We need 1,500 a year of the upper arm of a small indoor robot, which joins a shoulder axis to a parallel elbow axis 260 mm away; measure from the shoulder axis, x towards the elbow, y left, z to the back. At the shoulder it fits between cheeks at y −46 and 33.5, is driven at y 12.5 by a reducer output (76 mm pilot, twelve M4 on 57 mm, 5 mm dowel, 178 N m peak) and holds a 60 x 78 x 10 bearing at its right face. At the elbow it carries a reducer (74 mm body, twelve M3 on 84 mm, seat at y 39.5, 73 N m peak) and a bolted bearing plate at y −45, between which an elbow 89 mm wide, whose back reaches 71 mm from its axis, folds to 155°; a 60 mm square motor, 97 mm long, sits at x 117, z 24 with its face at y 60, a cable bundle passes inside, and the arm dips to 50° below level past its support.

The arm has to be light, stiff and hollow. It is a gravity die casting in A356-T6 with two sand cores, milled from both sides.

Its outline is bowed: the front is hollow with a 215 mm radius and the back is full with 380 mm. That gives room for the support below when the arm dips, and for the elbow when it folds. The end radii are 61.5 and 49 mm.

The shoulder end is 77.5 mm wide, which leaves 1 mm at each cheek. A 6 mm web takes the output screws. Their heads must lie on a steel ring, 49 x 65 mm and 1.5 mm thick: bare, each would press 5,600 / 22.6 = 248 N/mm² on the casting, which yields at 185, and the ring brings that down to 5,600 / 34.4 = 163 at most. This counts only a circle as wide as the ring, 8 mm, under each head, as steel so thin can't spread the pull over the 15 mm from screw to screw. It also shuts the dowel in. At 5.6 kN each they hold 12 × 5,600 × 0.15 × 0.0285 = 287 N m by friction, against 178.

Only the left prong is cast on, 14 mm thick. The right side stays open so that the elbow can be put in before the bearing plate closes it. The motor goes in through a window on the left, and the cables leave through one on the right.

The part in CadQuery (millimetres):

```python
"""Link arm."""

import math
import cadquery as cq

ARM_LENGTH = 260
DRAFT = 2
WALL = 5
JOINT_GAP = 1
GATE_POCKET = (8, 0.6)  # room in the seat of a large cover for the stub of its gate
DOWEL_SLOT = 1
CHEEK_LEFT = 33.5
BARREL_RADIUS, PRONG_RADIUS = 61.5, 49
BOW = [(0, 0, BARREL_RADIUS, -215), (ARM_LENGTH, 0, PRONG_RADIUS, 380)]
PRONG_ROOT, ROOT_CORNER = 78, 20
ARM_RIGHT = -45
PRONG_LEFT = 46
ARM_RIM = 60
THROAT = [(107, -50), (165, 2), (164, 28), (136, 105), (330, 105), (330, -70), (130, -70)]  # the elbow swings in here
GEAR_25 = dict(flange=115, body=90, face=21, out=76, out_circle=57, out_count=12)  # hollow high-torque unit 25
GEAR_20 = dict(flange=95, circle=84, count=12, body=74)  # hollow high-torque unit 20
PILOT_DEPTH = 2
OUTPUT_DOWEL = 5
DRIVES = {3: dict(small=30, large=46, teeth=135, heading=170.5)}
BELT_PITCH = 3
SEAT = {2: CHEEK_LEFT, 3: 39.5}  # where each reducer's z = 0 lies along its axis
BEARINGS = {2: (60, 78, 10)}  # opposite the reducers; each floats on its journal against a wave washer
GAUGE = 4
GAUGE_RADIUS = {2: 48}
PITCH = {3: 0.5, 4: 0.7, 5: 0.8}


def polar(radius, angle, centre=(0, 0)):
    return centre[0] + radius * math.cos(math.radians(angle)), centre[1] + radius * math.sin(math.radians(angle))


def bearing_of(a, b):
    return math.degrees(math.atan2(b[1] - a[1], b[0] - a[0]))


def ring(circle, count, start=0, centre=(0, 0)):
    return [polar(circle / 2, start + 360 * k / count, centre) for k in range(count)]


def pitch_radius(teeth):
    return teeth * BELT_PITCH / (2 * math.pi)


def belt_span(drive):
    """Distance between the pulleys at which the belt is tight."""
    large, small, span = pitch_radius(drive["large"]), pitch_radius(drive["small"]), 50
    for _ in range(20):
        slant = math.asin((large - small) / span)
        span = (drive["teeth"] * BELT_PITCH - large * (math.pi + 2 * slant) - small * (math.pi - 2 * slant)) / (2 * math.cos(slant))
    return span


LEAD_IN, TAP_RUNOUT = 0.5, 2.5  # chamfer; pitches drilled past a thread
CENTRE = [(0, 0)]


def flange_spots(gear, centre=(0, 0)):
    return ring(gear["circle"], gear["count"], 0, centre)


def output_spots(gear, centre=(0, 0)):
    return ring(gear["out_circle"], gear["out_count"], 180 / gear["out_count"], centre)


ELBOW_AXIS = (ARM_LENGTH, 0)
MOTOR_AT = {3: polar(belt_span(DRIVES[3]), DRIVES[3]["heading"], ELBOW_AXIS)}
PLATE_EARS = {3: [(122, 64), (156, 40), (156, 2)]}
WEB = 6  # metal under the heads of the output screws
ARM_LEFT, ARM_WEB = CHEEK_LEFT - JOINT_GAP, SEAT[2] - GEAR_25["face"]
ARM_BACK = ARM_WEB - WEB - 1.5
ARM_CORING, BLANK_BOSS = [(22, ARM_LEFT - WALL), (22, 17), (4, ARM_BACK)], (12, 16)  # boss: diameter, level of its end
WELL_WALL = [(0, ARM_BACK), (94, ARM_BACK), (128, ARM_BACK + 12), (128, ARM_LEFT), (0, ARM_LEFT)]
ARM_WINDOW = [(90.5, 0), (145, 0), (147, 36), (139, 62), (96, 62), (90.5, 42)]
PRONG_SCREWS, PRONG_DOWELS = [(104, -13), (128, -10), (155, 10), (104, 69), (130, 69)], [(155, 24), (85, 22)]
ARM_COVER_SCREWS = [(89, 62), (91, -12), (244, 46), (223, -25)]
ARM_GATE = (ARM_LENGTH + 47, 0)
BLANKS = {1: [(38.5, 52.5)], -1: [(72, -24)]}  # sunk screws close the threads for a hose holder
# kind, diameter, depth, the way the face looks, its level, spots (x, z)
ARM_HOLES = {
    "reducer well": ("bore", GEAR_25["flange"] + 1.4, 13, "+Y", ARM_LEFT, CENTRE),
    "reducer room": ("bore", GEAR_25["body"] + 2, ARM_LEFT - 13 - ARM_WEB - PILOT_DEPTH, "+Y", ARM_LEFT - 13, CENTRE),
    "output pilot": ("seat", GEAR_25["out"], PILOT_DEPTH, "+Y", ARM_WEB + PILOT_DEPTH, CENTRE),
    "output screws": ("drill", 4.5, WEB + 2, "+Y", ARM_WEB, output_spots(GEAR_25)),
    "output dowel": ("slot", OUTPUT_DOWEL, WEB + 1, "+Y", ARM_WEB, [(GEAR_25["out_circle"] / 2, 0)]),
    "motor plate screws": ("tap", 4, 11, "+Y", ARM_RIM, PLATE_EARS[3]),
    "cover screws": ("tap", 3, 7, "+Y", ARM_RIM, ARM_COVER_SCREWS),
    "gate relief": ("bore", *GATE_POCKET, "+Y", ARM_RIM, [ARM_GATE]),
    "web facing": ("bore", 72, ARM_WEB - WEB - ARM_RIGHT, "-Y", ARM_RIGHT, CENTRE),
    "bearing seat": ("seat", *BEARINGS[2][1:], "-Y", ARM_RIGHT, CENTRE),
    "reducer seat": ("seat", GEAR_20["body"], ARM_RIM - SEAT[3] + 2, "-Y", SEAT[3], [ELBOW_AXIS]),
    "reducer screws": ("tap", 3, 9, "-Y", SEAT[3], flange_spots(GEAR_20, ELBOW_AXIS)),
    "gauge": ("ream", GAUGE, 6, "-Y", ARM_RIGHT, [(-GAUGE_RADIUS[2], 0)]),
    "left blank head": ("bore", 8, 4.4, "+Y", ARM_LEFT, BLANKS[1]),
    "left blank": ("tap", 4, 7.5, "+Y", ARM_LEFT - 4.4, BLANKS[1]),
    "right blank head": ("bore", 6.5, 2, "-Y", ARM_RIGHT, BLANKS[-1]),
    "right blank": ("tap", 3, 6, "-Y", ARM_RIGHT + 2, BLANKS[-1]),
    "prong plate screws": ("tap", 5, 11, "-Y", ARM_RIGHT, PRONG_SCREWS),
    "prong plate dowels": ("ream", 4, 6, "-Y", ARM_RIGHT, PRONG_DOWELS)}


def side_view(y):
    return cq.Workplane("XZ", origin=(0, y, 0))


def rounded_outline(circles, y, inset=0):
    """A side view at y bounded by circles and the arcs that touch them."""
    spans = []
    for (*a, ra, bow), (*b, rb, _) in zip(circles, circles[1:] + circles[:1]):
        way, apart = bearing_of(a, b), math.dist(a, b)
        p, q = abs(bow - ra), abs(bow - rb)
        centre = polar(p, way + math.copysign(math.degrees(math.acos((p * p + apart * apart - q * q) / (2 * p * apart))), bow), a)
        leave, land = (bearing_of(centre, c) + 180 * (bow < 0) for c in (a, b))
        halfway = leave + ((land - leave + 180) % 360 - 180) / 2
        spans.append((polar(ra - inset, leave, a), leave, polar(bow - inset, halfway, centre), polar(rb - inset, land, b), land, b, rb))
    outline = side_view(y).moveTo(*spans[0][0])
    for (_, _, middle, end, land, b, rb), following in zip(spans, spans[1:] + spans[:1]):
        turn = (following[1] - land) % 360
        outline = outline.threePointArc(middle, end).threePointArc(polar(rb - inset, land + turn / 2, b), following[0])
    return outline.close()


def step_outline(y, inset=0):
    """Side view at y of the room for the left cheek, with round corners at the root of the prong."""
    lean = ROOT_CORNER * math.tan(math.radians(22.5))
    lower = (PRONG_ROOT - 1 + ROOT_CORNER, -21 + lean)
    upper = (PRONG_ROOT - 1 + ROOT_CORNER, 67 - lean)
    radius = ROOT_CORNER + inset
    x, z = polar(radius, 225, lower)
    return (
        side_view(y)
        .moveTo(x, z)
        .threePointArc(polar(radius, 202.5, lower), polar(radius, 180, lower))
        .lineTo(*polar(radius, 180, upper))
        .threePointArc(polar(radius, 157.5, upper), polar(radius, 135, upper))
        .line(50, 50)
        .hLineTo(-100)
        .vLineTo(z - 60)
        .hLineTo(x + 60)
        .close()
    )


def drafted(outline, y0, y1, taper=DRAFT):
    """A side view carried from y0 to y1, drawn in by taper."""
    inset = abs(y1 - y0) * math.tan(math.radians(taper))
    return cq.Workplane(obj=cq.Solid.makeLoft([outline(y0).val(), outline(y1, inset).val()], True))


def across(corners, y0, y1, radius):
    """A polygon (x, z) with round corners, extruded from y0 to y1."""
    return side_view(y0).polyline(corners).close().extrude(y0 - y1).edges("|Y").fillet(radius)


def rod_y(diameter, spot, y0, y1):
    return side_view(y0).moveTo(*spot).circle(diameter / 2).extrude(y0 - y1)


def turned(profile):
    """A solid of revolution about y from (diameter, y) corners."""
    return cq.Workplane("XY").polyline([(d / 2, y) for d, y in profile]).close().revolve(360, (0, 0, 0), (0, 1, 0))


def hole_bodies(kind, d, depth, face, level, spots):
    """What the tools take out for a group of holes."""
    out = 1 if face == "+Y" else -1
    if kind == "slot":
        # It points at the pilot, so its flanks clock the piece whatever the distance between the two
        return side_view(level).pushPoints(spots).slot2D(d + DOWEL_SLOT, d).extrude(out * depth).val()
    if kind == "tap":
        core, end = d - PITCH[d], depth + TAP_RUNOUT * PITCH[d]
        side = [(d, 0), (d, -depth), (core, -depth), (core, -end)]
    elif kind == "seat":
        side = [(d + 2 * LEAD_IN, 0), (d, -LEAD_IN), (d, -depth)]
    elif kind == "ream":
        side = [(d, 0), (d, -depth), (d - 0.2, -depth), (d - 0.2, -depth - 1)]
    else:
        side = [(d, 0), (d, -depth)]
    tool = turned([(w, level + out * h) for w, h in [(0, 0), *side, (0, side[-1][1])]])
    return cq.Compound.makeCompound([tool.translate((x, 0, z)).val() for x, z in spots])


def arm_skin():
    def bow(y, inset=0):
        return rounded_outline(BOW, y, inset)

    right = drafted(bow, 0, ARM_RIGHT).faces("<Y").edges().fillet(5)
    left = drafted(bow, 0, ARM_RIM)
    step = drafted(step_outline, CHEEK_LEFT - JOINT_GAP, ARM_RIM + 5, -DRAFT)  # the left cheek stands in here
    return right.union(left).cut(step)


def throat():
    """The room that the elbow swings in, less the spigot that carries reducer 3."""
    return across(THROAT, PRONG_LEFT, ARM_RIGHT - 20, 12).cut(rod_y(GEAR_20["flange"], ELBOW_AXIS, PRONG_LEFT, SEAT[3]))


def arm_room():
    """Inside of the barrel and the bay of motor 3, with their windows"""
    x, z = MOTOR_AT[3]
    throat_wall = (
        across(THROAT, 60, -60, 12)
        .faces(">Y").wires().toPending()
        .offset2D(WALL)
        .extrude(120, combine=False)
    )
    plan = [(-70, ARM_RIGHT + 12), (190, ARM_RIGHT + 12), (190, ARM_RIM - 9), (94, ARM_RIM - 9), (90, ARM_LEFT - WALL), *ARM_CORING, (-70, ARM_BACK)]
    coring = cq.Workplane("XY", origin=(0, 0, -100)).polyline(plan).close().extrude(200).edges("|Z").fillet(4)
    motor_bay = [(x - 31.5, z - 31.5), (x + 33, z - 31.5), (x + 33, z + 31.5), (x - 31.5, z + 31.5)]
    return (
        rounded_outline(BOW, 60, WALL + 1.5).extrude(120)
        .cut(throat_wall)
        .intersect(coring)
        .cut(turned(WELL_WALL))
        .cut(rod_y(BLANK_BOSS[0], BLANKS[1][0], BLANK_BOSS[1], ARM_LEFT))
        .union(across(ARM_WINDOW, ARM_RIGHT - 20, 0, 7))
        .union(across(motor_bay, 0, ARM_RIM + 20, 7))
        .union(rod_y(68, (0, 0), ARM_RIGHT - 20, 0))
        .union(rod_y(40, (0, 0), -1, ARM_LEFT + 20))
    )


arm = arm_skin().cut(throat()).cut(arm_room())
for group in ARM_HOLES.values():
    arm = arm.cut(hole_bodies(*group))

result = arm
```
